One micro servo drives both fingers of a small robot's claw, and this piece sits over the servo and carries the second finger's pivot. From the top of the servo's tabs, at the middle of its 23 × 12 mm case, the case rises 6.8 mm; the shaft is at x = -6 inside an 11 mm boss, with a 5.5 mm gear housing beside it at x = 0.5, both 10.3 mm high; and the tab holes are at x ±13.9. The shaft's horn, 20 mm in diameter, has its underside at z = 12.3; the 1.7 mm screw that fixes the first finger to it stands at x = -13, y = 1.5 with its point at z = 11.3, and swings about the shaft by up to 26° as the claw opens and 23° as it shuts. The second finger turns at x = 10 with its underside at z = 14.6, on a brass sleeve 4 mm in diameter and 6 mm long clamped by an M3 screw. A fingertip 55 mm from its pivot may be knocked down with 20 N; 400 a year.

A 20 N knock at 55 mm is 1.1 N m, far more than a small plastic shaft should take alone. The cap therefore has a collar, 14.6 mm in diameter with its top at z = 12.0, that stops 0.3 mm under the horn and catches it when it tilts. It is notched to clear the gear housing, and again, 1.4 mm deep, where the point of the first finger's screw swings 0.7 mm below the collar's top.

The second pivot stands on a tower of 10 × 12 mm. The sleeve presses 2.8 mm deep into a 3.9 mm seat and bears on a nut in a slot beneath. The screw clamps sleeve and nut, so the finger stays free.

Long walls of 1.3 mm surround the case, and 1.8 mm pilots above the tab holes take tapping screws. The cap prints in PLA on its rim, and the support under its roof comes out through the open underside.

The part in OpenSCAD (millimetres):

```openscad
// Claw cap. Is screwed to the micro servo's tabs, and carries the follower's pivot and a rest under the horn; z = 0 is its rim.

$fn = 96;
eps = 0.01;

M3_HOLE = 3.3;
NUT_H = 2.4;
POCKET_AF = 5.8;
// two nibs that keep a nut in its slot
NIB_GAP = 5.2;
NIB_D = 1.2;
NIB_AT = 2.2;
TAP_PILOT = 1.8;
WINDOW_GAP = 0.3;  // round the servo's case
LAYER = 0.2;
BASE_Z = 12.5;
BASE_T = 3.0;
DECK_Z = BASE_Z + BASE_T;
MICRO_L = 23.0;
MICRO_W = 12.0;
MICRO_TAB_Z = 15.2;
MICRO_TAB_T = 2.0;
MICRO_HOLES = 27.8;
MICRO_BOSS_D = 11.0;
MICRO_BUMP_D = 5.5;
MICRO_BUMP_X = 0.5;
CLAW_HORN_T = 2.0;
NEST_WALL = 1.5;
NEST_L = MICRO_L + 2 * WINDOW_GAP;
NEST_W = MICRO_W + 2 * WINDOW_GAP;
MODULE = 2.0;
TEETH = 8;
DRIVEN_X = -6.0;
FOLLOWER_X = DRIVEN_X + MODULE * TEETH;
FINGER_T = 3.0;
FINGER_Z = 47.0;
FOLLOWER_LIFT = 0.3;
PIVOT_PLAY = 0.2;
FINGER_SCREW = [-7.0, 1.5];
CAP_Z = DECK_Z + MICRO_TAB_Z + MICRO_TAB_T;
CAP_H = 9.0;
CAP_LEFT = 17.5;
CAP_WALL = 1.3;
CAP_ROOM = 7.0;
// a rest under the horn, which takes knocks off the servo's shaft
COLLAR_D = 14.6;
COLLAR_GAP = 0.3;
SLEEVE_D = 4.0;
SLEEVE_L = 6.0;
SLEEVE_PRESS = 0.1;
PIVOT_HEAD_Z = FINGER_Z + FOLLOWER_LIFT + FINGER_T + PIVOT_PLAY;
PIVOT_NUT_Z = PIVOT_HEAD_Z - SLEEVE_L;
PIVOT_SLOT_H = NUT_H + 0.1;  // the nut's slot, by its roof

right = -NEST_L / 2 - NEST_WALL;
half_w = NEST_W / 2 + CAP_WALL;
top = FINGER_Z + FOLLOWER_LIFT - CAP_Z;
collar_top = FINGER_Z - CLAW_HORN_T - COLLAR_GAP - CAP_Z;
roof = PIVOT_NUT_Z - CAP_Z;
seat_d = SLEEVE_D - SLEEVE_PRESS;
rim_chamfer = 0.3;

function both(half, middle = 0) = [middle - half, middle + half];

// A box between two values on each axis.
module block(xs, ys, zs) {
    translate([xs[0], ys[0], zs[0]])
        cube([xs[1] - xs[0], ys[1] - ys[0], zs[1] - zs[0]]);
}

module rod(start, d, length) {
    translate(start) cylinder(d = d, h = length);
}

module rounded_rectangle(l, w, r) {
    offset(r = r) square([l - 2 * r, w - 2 * r], center = true);
}

// Where a hole starts in a ceiling: a slot and a square, one layer each, so that every bead bridges from wall to wall.
module bridge_steps(span, d = M3_HOLE) {
    block(both(d / 2), both(span / 2), [0, LAYER]);
    block(both(d / 2), both(d / 2), [0, 2 * LAYER]);
}

// A nut slides in along x and clicks past two nibs, which keep it under its screw; the origin is on the slot's floor.
module nut_slot(length, height, d = M3_HOLE) {
    corner = POCKET_AF / sqrt(3);
    linear_extrude(height)
        difference() {
            polygon([
                [-corner, 0],
                [-corner / 2, -POCKET_AF / 2],
                [length, -POCKET_AF / 2],
                [length, POCKET_AF / 2],
                [-corner / 2, POCKET_AF / 2]
            ]);
            for (y = both((NIB_GAP + NIB_D) / 2))
                translate([NIB_AT, y]) circle(d = NIB_D);
        }
    translate([0, 0, height]) bridge_steps(POCKET_AF, d);
}

module body() {
    linear_extrude(CAP_H) {
        translate([(right + CAP_LEFT) / 2, 0])
            rounded_rectangle(CAP_LEFT - right, 2 * half_w, 0.8);
        translate([-MICRO_HOLES / 2, 0]) circle(2.5);
    }
    translate([FOLLOWER_X, 0, CAP_H - eps])
        linear_extrude(top - CAP_H + eps)
            rounded_rectangle(10, 12, 3);
}

// The collar, notched where the finger screw's point swings and where the servo's gear housing stands
module collar() {
    difference() {
        rod([DRIVEN_X, 0, CAP_H - eps], COLLAR_D, collar_top - CAP_H + eps);
        rod([DRIVEN_X + FINGER_SCREW[0], FINGER_SCREW[1], collar_top - 1.4], 8.6, 1.4 + eps);
        block([DRIVEN_X, DRIVEN_X + COLLAR_D / 2 + eps], both(MICRO_BUMP_D / 2 + 0.2), [CAP_H, collar_top + eps]);
    }
}

// Room for the servo's case and gear housing
module servo_room() {
    block(both(NEST_L / 2), both(NEST_W / 2), [-eps, CAP_ROOM]);
    hull() {
        block(both(NEST_L / 2 + rim_chamfer), both(NEST_W / 2 + rim_chamfer), [-eps, 0]);
        block(both(NEST_L / 2), both(NEST_W / 2), [0, rim_chamfer]);
    }
    for (boss = [[DRIVEN_X, MICRO_BOSS_D], [MICRO_BUMP_X, MICRO_BUMP_D]])
        rod([boss[0], 0, CAP_ROOM - eps], boss[1] + 0.4, collar_top - CAP_ROOM + 2 * eps);
}

// Seat of the pivot's sleeve and the slot for its nut
module pivot_seat() {
    rod([FOLLOWER_X, 0, CAP_ROOM - eps], M3_HOLE, roof - CAP_ROOM + eps);
    rod([FOLLOWER_X, 0, roof - eps], seat_d, top - roof + 2 * eps);
    translate([FOLLOWER_X, 0, top - 0.3])
        cylinder(d1 = seat_d, d2 = seat_d + 0.6 + 2 * eps, h = 0.3 + eps);
    translate([FOLLOWER_X, 0, roof - PIVOT_SLOT_H])
        nut_slot(CAP_LEFT - FOLLOWER_X, PIVOT_SLOT_H, seat_d);
}

difference() {
    union() {
        body();
        collar();
    }
    servo_room();
    pivot_seat();
    // Pilots for the cap and tab screws
    for (x = both(MICRO_HOLES / 2))
        rod([x, 0, -eps], TAP_PILOT, 5.6 + eps);
}
```
